A heater's top yoke slides on rails between two brackets on a core leg. This is the near one. x is from the leg's axis, y outward from its middle, z from the bench.

- Leg: 70 mm square, top at z = 360. The part is earthed through it, by contact and by 5 mm pins at x = ±25, z = 350.
- M8 bolts at x = 0, z = 194 and 327, in 10 mm insulating sleeves with 15 mm insulating washers, mustn't touch it.
- The yoke passes above the leg, to y = 35. Its rail fills y = 35 to 46, z = 379 to 415; a 4 mm guide plate and 1 mm shim line the part beside it, with 0.25 mm of play. M4 screws at x = -52 and -23, z = 397 hold them.
- Two 8 mm roller axles, at x = -81, z = 397.2 and x = 4, z = 396.8, are turned to adjust, then locked.
- Roller loads: 283 N down at the rear, 193 N up in front.
- Below z = 360, stay within x = ±35, except behind the leg above z = 303.
- 400 a year.

At 400 a year a sand pattern pays, so the cheek is cast in A356 with 1.5° of draft from its flat back. A 15 mm plate lies on the leg, and a 32 mm head reaches back to carry the rear roller.

The rail's channel is milled from the solid, so both axles and the guide share one machined reference. Its depth is 11 for the rail, 0.25 play, 4 for the guide plate and 1 for the shim: 16.25 mm. From z = 358 up, the back is cut 1.5 mm deeper to clear the yoke.

The wall left outside the channel is 15.75 mm. It holds the axles, the M5 set screws that lock them from the head's ends, and blind M4 threads for the guide plate. Strength doesn't decide it: 283 N × 80 mm + 193 N × 5 mm, on the plate's 15 × 70 mm, is about 2 MPa.

The 10.2 mm bolt holes and 15.5 mm counterbores fit the insulating sleeves and washers, so no bolt touches the casting. The back stays bare for earthing; the outside is powder-coated.

The part in build123d (millimetres):

```python
"""Near cheek. It lies on the -y side: the brief's outward y is -y here."""

from build123d import *

NEAR, FAR = -1, 1
SIDES = (NEAR, FAR)
UP = (0, 0, 1)
FRONT = (1, 0, 0)
REAR = (-1, 0, 0)
ON_PLANE = (Align.CENTER, Align.CENTER, Align.MIN)
UNDER_PLANE = (Align.CENTER, Align.CENTER, Align.MAX)
PITCH = {3: 0.5, 4: 0.7, 5: 0.8, 6: 1, 8: 1.25, 12: 1.75}
DECK_TOP = 105
DRAFT = 1.5
LEG = 70
WINDOW_H = 255
POLE_Z = DECK_TOP + WINDOW_H
TRACK_Z = 397
ROLLER_X = (-80, 5)  # the front pair carries the rails and the rear pair holds them down; past 260 of travel they change roles
ROLLER_MIDDLE, ROLLER_STEP = sum(ROLLER_X) / 2, 0.4  # the rear pair stands so much higher
ROLLERS = [(x, TRACK_Z - end * ROLLER_STEP / 2) for x, end in zip(ROLLER_X, SIDES)]
CHEEK_T, CHEEK_BOTTOM, CHEEK_NECK = 15, 170, 329
HEAD_T, HEAD_X0, HEAD_X1, HEAD_Z0, HEAD_Z1 = 32, -99, 13.5, 361, 438
CHANNEL_Y, CHANNEL_Z0, CHANNEL_Z1 = 51.25, 375, 427
YOKE_ROOM, YOKE_ROOM_Z = 1.5, POLE_Z - 2
CHEEK_BOLT_Z, CHEEK_BOLT_SEAT, CHEEK_BOLT_BORE = (194, 327), 40, 15.5
CHEEK_BOLT_HOLE = 10.2
CHEEK_PINS = ((-25, 350), (25, 350))
CHEEK_PIN_D = 5
AXLE_D = 8
ECCENTRIC = 1  # drawn in the middle of its range
AXLES = [(x - ECCENTRIC, z) for x, z in ROLLERS]
AXLE_LOCK, AXLE_LOCK_Y, AXLE_LOCK_WAYS = (5, 12), 58, (REAR, FRONT)  # set screws in the head's ends
GUIDE_SCREW_X, GUIDE_THREAD = (-52, -23), (4, 9)
DETENT_AT = (ROLLER_MIDDLE, TRACK_Z + 5)  # a spring plunger that only the far cheek has
DETENT_D = 12


def at(point, way=UP):
    """The place of a part whose z axis points that way."""
    return Location(Plane(point, x_dir=(0, -1, 0) if way[0] else FRONT, z_dir=way))


def across(side, y, xz):
    """The place of a part that lies across the machine and points out to that side."""
    return at((xz[0], side * y, xz[1]), (0, side, 0))


def outline(points):
    """A polygon whose face looks up, whichever way its corners run."""
    points = list(points)
    area = sum(a[0] * b[1] - b[0] * a[1] for a, b in zip(points, points[1:] + points[:1]))
    return Face(Wire.make_polygon(points if area > 0 else points[::-1]))


def tapped_hole(d, depth):
    """What drill and tap take out under z = 0."""
    with BuildPart() as hole:
        Cylinder(d / 2, depth, align=UNDER_PLANE)
        Cylinder((d - PITCH[d]) / 2, depth + 3 * PITCH[d], align=UNDER_PLANE)
    return hole.part


def corners(sketch, *points):
    return [sketch.vertices().sort_by_distance((*p, 0))[0] for p in points]


def creases(part, within):
    """The sharp edges of a part whose middle lies in a region, each with the difference of its two faces' normals."""
    normals = {}
    for face in part.faces():
        for edge in face.edges().filter_by(lambda edge: within(edge @ 0.5)):
            normals.setdefault(edge, []).append(face.normal_at(edge @ 0.5))
    return {edge: (a - b[0]).normalized() for edge, (a, *b) in normals.items() if b and a.get_angle(b[0]) > 25}


def inside_corners(part, within=lambda point: True):
    return [edge for edge, way in creases(part, within).items() if part.is_inside(edge @ 0.5 + way * 0.3)]


def cheek_casting():
    """The near hand, drafted from its flat back."""
    back = Plane.XZ.offset(LEG / 2)
    with BuildPart() as part:
        with BuildSketch(back) as plate:
            foot = [(-LEG / 2, CHEEK_BOTTOM), (LEG / 2, CHEEK_BOTTOM)]
            add(outline([*foot, (LEG / 2, CHANNEL_Z0 - 1), (HEAD_X0 + 6, CHANNEL_Z0 - 1), (HEAD_X0 + 6, HEAD_Z0 + 1), (-LEG / 2, CHEEK_NECK)]))
            fillet(corners(plate, *foot, (-LEG / 2, CHEEK_NECK), (LEG / 2, CHANNEL_Z0)), 8)
        extrude(amount=CHEEK_T, taper=DRAFT)
        fillet(part.faces().sort_by(Axis.Y)[0].edges(), 2)
        with BuildPart() as head:
            with BuildSketch(back) as block:
                add(outline([(HEAD_X0, HEAD_Z0), (LEG / 2 + 2, HEAD_Z0), (HEAD_X1, HEAD_Z1), (HEAD_X0, HEAD_Z1)]))
                fillet(corners(block, (LEG / 2, HEAD_Z0), (HEAD_X1, HEAD_Z1), (HEAD_X0, HEAD_Z1)), 3.5)
                fillet(corners(block, (HEAD_X0, HEAD_Z0)), 6)
            extrude(amount=HEAD_T, taper=DRAFT)
            fillet(head.faces().sort_by(Axis.Y)[0].edges(), 2)
        fillet(inside_corners(part.part), 2)
    return part.part


def axle_locks(side):
    """The line of each set screw, from its axle's middle outward."""
    return [at((x, side * AXLE_LOCK_Y, z), way) for (x, z), way in zip(AXLES, AXLE_LOCK_WAYS)]


side = NEAR

with BuildPart() as part:
    add(cheek_casting())
    with BuildSketch(Plane.YZ):
        with Locations((-CHANNEL_Y, CHANNEL_Z0)):
            Rectangle(CHANNEL_Y, CHANNEL_Z1 - CHANNEL_Z0, align=Align.MIN)
        with Locations((-LEG / 2 - YOKE_ROOM, YOKE_ROOM_Z)):  # the yoke passes clear
            Rectangle(LEG / 2, 2 * LEG, align=Align.MIN)
    extrude(amount=2 * LEG, both=True, mode=Mode.SUBTRACT)
    with Locations([across(NEAR, 0, xz) for xz in AXLES]):
        Hole(AXLE_D / 2)
    with Locations(axle_locks(NEAR)):
        Cylinder(AXLE_LOCK[0] / 2, HEAD_T, align=ON_PLANE, mode=Mode.SUBTRACT)
    with Locations([across(NEAR, 0, xz) for xz in CHEEK_PINS]):
        Hole(CHEEK_PIN_D / 2)
    with Locations([across(FAR, -CHANNEL_Y, (x, TRACK_Z)) for x in GUIDE_SCREW_X]):
        add(tapped_hole(*GUIDE_THREAD), mode=Mode.SUBTRACT)
    with Locations([across(NEAR, LEG / 2 + CHEEK_T, (0, z)) for z in CHEEK_BOLT_Z]):
        if side == NEAR:
            CounterBoreHole(CHEEK_BOLT_HOLE / 2, CHEEK_BOLT_BORE / 2, LEG / 2 + CHEEK_T - CHEEK_BOLT_SEAT)
        else:
            Hole(4)
    if side == FAR:
        with Locations(across(NEAR, 0, DETENT_AT)):
            Hole(DETENT_D / 2)
        mirror(about=Plane.XZ, mode=Mode.REPLACE)

result = part.part
```
